- Upper end of a mist chamber for dilute peroxide or hypochlorous acid. It carries blower and riser, and lifts out with them for descaling.
- Datum: chamber axis at the tube's top face; y to the rear.
- Tube: 127 mm outside, bored 119 mm for 10 mm down. O-ring 114 x 3.
- Four M4 tie rods at x ±57.2, y ±38.6, with wing nuts on top.
- Riser: 44.45 mm tube at y 30.5, welded in.
- Blower: 25 mm outlet at y -34; its 3.5 mm screws at y -57 and -11 reach 10 mm deep.
- Air duct: two like screws at x -46 and -33, y 15.
- Cable gland: M12 at x 42.
- The opening above is 156 mm wide at the front and runs from y -68 to 90.
- Pressure: about 0.002 bar.
- 200 a year.

The opening decides the outline. The tie rods need a flange of about 150 mm, but only 68 mm are free in front of the axis. So the flange is turned to 150 mm and milled to two flats 130 mm apart, which leaves 3 mm in front.

It is PP, for the liquid and because the riser is welded to it. Turning cuts spigot and groove on one axis. The spigot is 118.6 mm across and 9 mm long, 1 mm short of the tube's seat. Its groove is 114 mm across, so the 3 mm cord has 2.5 mm of room and is squeezed by 0.5 mm.

The flange is 14 mm thick because of the screws: their pilots are 11 mm deep and end 3 mm above the flange's underside, so none leaks or breaks into the O-ring groove. The riser's hole is 44.5 mm, a close fit for welding. Strength isn't in question, for 200 Pa lifts the lid with about 2 N.

The part in build123d (millimetres):

```python
"""Chamber lid. Under four wing nuts; its flats let it rise through the top plate, with blower, riser and, on its lead, the atomiser."""

import math
from build123d import *

CLEAR = {3: 3.4, 4: 4.5, 5: 5.5, 6: 6.6}
PILOT = {2.9: 2.3, 3.5: 2.8, 4.2: 3.4}  # for thread-forming screws
FACE_Y = -70
BACK_Y = 175
HEAD_Y = (FACE_Y + BACK_Y) / 2
CHAMBER_Y = 22
END_D = 150
END_SPIGOT = 9
TIE_R = 69
CHAMBER_SEAT = 119  # bored in both ends of the tube, for the O-rings
CHAMBER_LID_T = 14
BLOWER_Y = -34
BLOWER_EAR = 23
GLAND_X = 42
LID_FLATS = 130
INTAKE_SCREWS = ((-46, -33), 15)
X = Vector(1, 0, 0)
Z = Vector(0, 0, 1)


def polar(r, degrees):
    return r * math.cos(math.radians(degrees)), r * math.sin(math.radians(degrees))


def both(v):
    return -v, v


def grid(us, vs):
    return [(u, v) for u in us for v in vs]


def moved(spots, du, dv):
    return [(u + du, v + dv) for u, v in spots]


def at_z(z, spots=((0, 0),)):
    return [Vector(x, y, z) for x, y in spots]


def seat(point, normal=Z):
    """The place on a face: z along its normal, y as near upright as it can be."""
    across = Z.cross(Vector(normal))
    return Location(Plane(point, across if across.length > 1e-9 else X, normal))


def seats(points, normal=Z):
    return [seat(p, normal) for p in points]


def outline(points, plane=Plane.XY):
    """A face through corners (u, v), or (u, v, radius) where they are rounded."""
    face = Face(Wire.make_polygon([p[:2] for p in points]))
    for u, v, r in (p for p in points if len(p) == 3):
        face = face.fillet_2d(r, [face.vertices().sort_by_distance((u, v, 0))[0]])
    return plane * face


def turned(profile, mode=Mode.ADD):
    revolve(outline(profile, Plane.XZ), Axis.Z, mode=mode)


def block(xs, ys, zs, r=0, mode=Mode.ADD):
    """A prism between two x, two y and two z, its upright edges rounded."""
    corners = [(xs[i], ys[j], *[r] * bool(r)) for i, j in ((0, 0), (1, 0), (1, 1), (0, 1))]
    extrude(outline(corners, Plane.XY.offset(zs[0])), zs[1] - zs[0], dir=Z, mode=mode)


def holes(points, normal, d, depth):
    """Holes from a face with that normal."""
    with Locations(*seats(points, normal)):
        Cylinder(d / 2, depth, align=(Align.CENTER, Align.CENTER, Align.MAX), mode=Mode.SUBTRACT)


RISER_Y = HEAD_Y - CHAMBER_Y
tie_rods = [polar(TIE_R, a) for a in (34, 146, 214, 326)]
blower_screws, intake_screws = grid([0], both(BLOWER_EAR)), grid(INTAKE_SCREWS[0], [INTAKE_SCREWS[1]])
GROOVE_D, GROOVE_Z = 114, (2, 6.15)


def chamber_end(t):
    """Half section of an end of the mist chamber: a flange t thick under a spigot, grooved for an O-ring 114 x 3."""
    r = CHAMBER_SEAT / 2 - 0.2
    return [(0, -t), (END_D / 2 - 0.5, -t), (END_D / 2, 0.5 - t), (END_D / 2, 0), (r, 0), (r, GROOVE_Z[0]), *grid([GROOVE_D / 2], GROOVE_Z), (r, GROOVE_Z[1]), (r, END_SPIGOT - 1), (r - 0.6, END_SPIGOT)]


CHAMBER_LID_PROFILE = [(r, -z) for r, z in [*chamber_end(CHAMBER_LID_T), (0, END_SPIGOT)]]
RISER_HOLE, BLOWER_HOLE, BLOWER_PILOT = 44.5, 25, 11
lid_holes = [([(0, RISER_Y)], RISER_HOLE), ([(0, BLOWER_Y)], BLOWER_HOLE), ([(GLAND_X, 0)], 12), (tie_rods, CLEAR[4])]

with BuildPart() as lid:
    turned(CHAMBER_LID_PROFILE)
    block(both(END_D), both(LID_FLATS / 2), (-END_SPIGOT, CHAMBER_LID_T), mode=Mode.INTERSECT)
    for spots, d in lid_holes:
        holes(at_z(CHAMBER_LID_T, spots), Z, d, CHAMBER_LID_T + END_SPIGOT)
    holes(at_z(CHAMBER_LID_T, moved(blower_screws, 0, BLOWER_Y) + intake_screws), Z, PILOT[3.5], BLOWER_PILOT)

result = lid.part
```
